A robot's elbow casing needs a small plate for the label about its zero marks, so that a fitter finds it beside the joint. The label is up to 38 x 16 mm and must lie flat, clear of the fixings.

The casing offers a flat, painted, upright face with two M4 threads, 48 mm apart, one above the other. From the line through them there are 18 mm free on one side and 14 mm on the other, where an oil sight glass sits. Above and below the midpoint there are 40 mm each. It carries no load, but gets coolant mist and wiping. Quantity: 200 a year.

Nothing loads this plate, so it only has to stay flat, resist coolant and fit its place. It is cut by laser from 3 mm aluminium 5052-H32, tumbled to take off the burrs and powder-coated.

At 18 mm wide it keeps 5 mm clear of the sight glass. At 64 mm long it leaves 8 mm from each screw's centre to the end. Two 4.5 mm holes stand 48 mm apart. Between the heads of M4 button screws, 7.6 mm across, some 40 mm stay free for the label. The corners have a 6 mm radius, so a cleaning rag doesn't catch.

CAD program (build123d, mm):

```python
"""Zero mark plate, drawn in its place on the casing.

The casing's face is at y = 95 and looks toward +y; z points up. The midpoint between the two threads is at x = 158, z = 246, and the sight glass is on the +x side.
"""

import math
from typing import NamedTuple
from build123d import *

CUT = Mode.SUBTRACT
PITCH = {3: 0.5, 4: 0.7, 5: 0.8, 6: 1, 8: 1.25, 10: 1.5, 12: 1.75, 16: 2, 30: 2, 90: 2}  # M30 and M90 are fine threads
CLEARANCE = {3: 3.4, 4: 4.5, 5: 5.5, 6: 6.6, 8: 9, 10: 11, 12: 13.5, 16: 17.5}
COUNTERBORE = {3: 6.5, 4: 8, 5: 10, 6: 11, 8: 14, 10: 18, 12: 20, 16: 36}
UNIT = {"x": Vector(1, 0, 0), "y": Vector(0, 1, 0), "z": Vector(0, 0, 1)}


def point(axis, level, u=0, v=0):
    """The point at a level along an axis; u, v are (y, z) across x, (x, z) across y and (x, y) across z."""
    return Vector(*{"x": (level, u, v), "y": (u, level, v), "z": (u, v, level)}[axis])


def both(size):
    return -size, size


class Screws(NamedTuple):
    """A pattern of screws: the holes in both pieces and the screws' places all come from it."""
    size: str
    face: str  # the way the heads look
    level: float  # where the heads bear
    spots: list
    grip: float  # from there to the tapped piece
    sunk: float = 0  # depth of the counterbore
    through: float = 0  # thickness of a piece that is tapped right through

    @property
    def d(self):
        return int(self.size.split("M")[1].split("x")[0])

    @property
    def length(self):
        return int(self.size.split("x")[1])

    @property
    def thread(self):
        return self.through or self.length - self.grip + math.ceil(1.6 * PITCH[self.d])

    @property
    def out(self):
        return UNIT[self.face[1]] * (1 if self.face[0] == "+" else -1)

    def places(self, link=Location()):
        return [link * Location(Plane(point(self.face[1], self.level, *s), z_dir=self.out)) for s in self.spots]


MARK_PLATE, MARK_AT = (18, 64, 3), (158, 246)
MARK_SCREWS = Screws("ISO7380 M4x8", "+y", 95 + MARK_PLATE[2], [(MARK_AT[0], MARK_AT[1] + k) for k in both(24)], MARK_PLATE[2])


def plane(axis, level):
    return {"x": Plane.YZ.offset(level), "y": Plane.XZ.offset(-level), "z": Plane.XY.offset(level)}[axis]


def outline(points, r=0):
    """A polygon; a point's third number, or else r, rounds its corner."""
    with BuildSketch() as s:
        with BuildLine():
            Polyline(*[p[:2] for p in points], close=True)
        make_face()
        for p in points:
            if radius := (p[2] if len(p) > 2 else r):
                fillet(s.vertices().sort_by_distance((*p[:2], 0))[0], radius)
    return s.sketch


def rect(us, vs, r=0):
    return outline([(us[0], vs[0]), (us[1], vs[0]), (us[1], vs[1]), (us[0], vs[1])], r)


def pad(w, h, at=(0, 0), r=0):
    return rect((at[0] - w / 2, at[0] + w / 2), (at[1] - h / 2, at[1] + h / 2), r)


def prism(axis, sketch, start, end, mode=Mode.ADD, taper=0):
    """Extrudes a sketch along an axis."""
    way = UNIT[axis] * math.copysign(1, end - start)
    faces = [f if f.normal_at().dot(way) > 0 else -f for f in (plane(axis, start) * sketch).faces()]
    return extrude(Sketch(faces), abs(end - start), dir=way, taper=taper, mode=mode)


def sink(places, d, top, bottom):
    with Locations(*[at * Pos(0, 0, (top + bottom) / 2) for at in places]):
        Cylinder(d / 2, top - bottom, mode=CUT)


def clearance(screws, link=Location()):
    sink(screws.places(link), CLEARANCE[screws.d], 0, -screws.grip)
    if screws.sunk:
        sink(screws.places(link), COUNTERBORE[screws.d], screws.sunk + 1, 0)


with BuildPart() as p:
    prism("y", pad(*MARK_PLATE[:2], MARK_AT, 6), MARK_SCREWS.level, MARK_SCREWS.level - MARK_PLATE[2])
    clearance(MARK_SCREWS)

result = p.part
```
